Design the piece that ends a 70 mm² copper conductor inside a rubber elbow and holds the contact pin square to it. The pin's axis crosses the cable's at the datum.

1. Conductor: crimped with DIN 46235 dies for 70 mm², which work on a barrel of 16.5 mm outside and 11.5 mm bore.
2. Pin: M8 × 1.25, reaching 10.5 mm past its shoulder. The shoulder's face is 12.4 mm across and stops 5.5 mm from the cable's axis. It is tightened to 3.1 kN, started blind by hand.
3. The lug is pushed up a 17 mm rubber bore into a pocket that ends 10 mm above the pin's axis, its end edge rounded to 5 mm. The pocket's rubber flats, 10.2 mm apart, must touch it.
4. It may reach at most 70 mm below the pin's axis.
5. Current: 200 A continuous, 10 kA for 0.17 s.
6. 20,000 a year.

A fitter may push the lug in with either side toward the pin, so both sides are made alike: two flats 11 mm apart, which put each seat 5.5 mm from the axis. The M8 thread goes right through, and an 8.6 mm countersink on each side helps the pin find it.

Copper ETP carries the current and crimps well. The barrel has 110 mm² of metal. The palm has 167 mm², and 79 mm² beside the thread, so the density beside the thread is at most 200 / 79 = 2.5 A/mm². The pin's shoulder bears on 63 mm² with 50 MPa.

The conductor's bore is 40 mm deep with a small lead-in. Overall the lug is 72 mm long and ends 62 mm below the pin's axis. Its top edge is rounded to 5 mm to fit the pocket.

Everything but the flats and the cross hole is round, so it is turned from bar, then milled, tapped and tinned.

The part in CadQuery (millimetres):

```python
"""Lug. Alike from both sides. The fitter aims its hole along the contact pin's axis before he crimps it."""

from math import radians, tan
import cadquery as cq

LUG_D, LUG_BORE, LUG_DEPTH, LUG_TOP, LUG_END = 16.5, 11.5, 40, 10, -62
PALM_T = 11
PALM_Z = -15
PALM_R = 3
THREAD_D = 8
SINK_D = 8.6
EDGE = 0.3
LUG_LEAD = 0.5
DOME_R = 5
DRILL_POINT = 140


def point(d, angle=DRILL_POINT):
    """Length of a drill's point."""
    return d / 2 / tan(radians(angle / 2))


floor = LUG_END + LUG_DEPTH

# Barrel, and the conductor's bore with a lead-in
part = (
    cq.Workplane("XZ")
    .moveTo(LUG_BORE / 2 + LUG_LEAD, LUG_END)
    .lineTo(LUG_D / 2 - EDGE, LUG_END)
    .tangentArcPoint((EDGE, EDGE))
    .lineTo(LUG_D / 2, LUG_TOP - DOME_R)
    .tangentArcPoint((-DOME_R, DOME_R))
    .lineTo(0, LUG_TOP)
    .lineTo(0, floor + point(LUG_BORE))
    .lineTo(LUG_BORE / 2, floor)
    .lineTo(LUG_BORE / 2, LUG_END + LUG_LEAD)
    .close()
    .revolve(360, (0, 0, 0), (0, 1, 0))
)

# Contact seats and M8 thread; the countersinks find the pin, which is started blind
flats = (
    cq.Workplane("XZ")
    .moveTo(PALM_T / 2, LUG_D)
    .lineTo(PALM_T / 2, PALM_Z + PALM_R)
    .tangentArcPoint((PALM_R, -PALM_R))
    .lineTo(LUG_D, PALM_Z)
    .lineTo(LUG_D, LUG_D)
    .close()
    .extrude(LUG_D, both=True)
    .mirror("YZ", union=True)
)
part = (
    part.cut(flats)
    .copyWorkplane(cq.Workplane("YZ", origin=(PALM_T / 2, 0, 0)))
    .hole(THREAD_D)
    .edges("%CIRCLE")
    .edges(cq.selectors.BoxSelector((-PALM_T, -1, -1), (PALM_T, 1, 1)))
    .chamfer((SINK_D - THREAD_D) / 2)
)

result = part
```
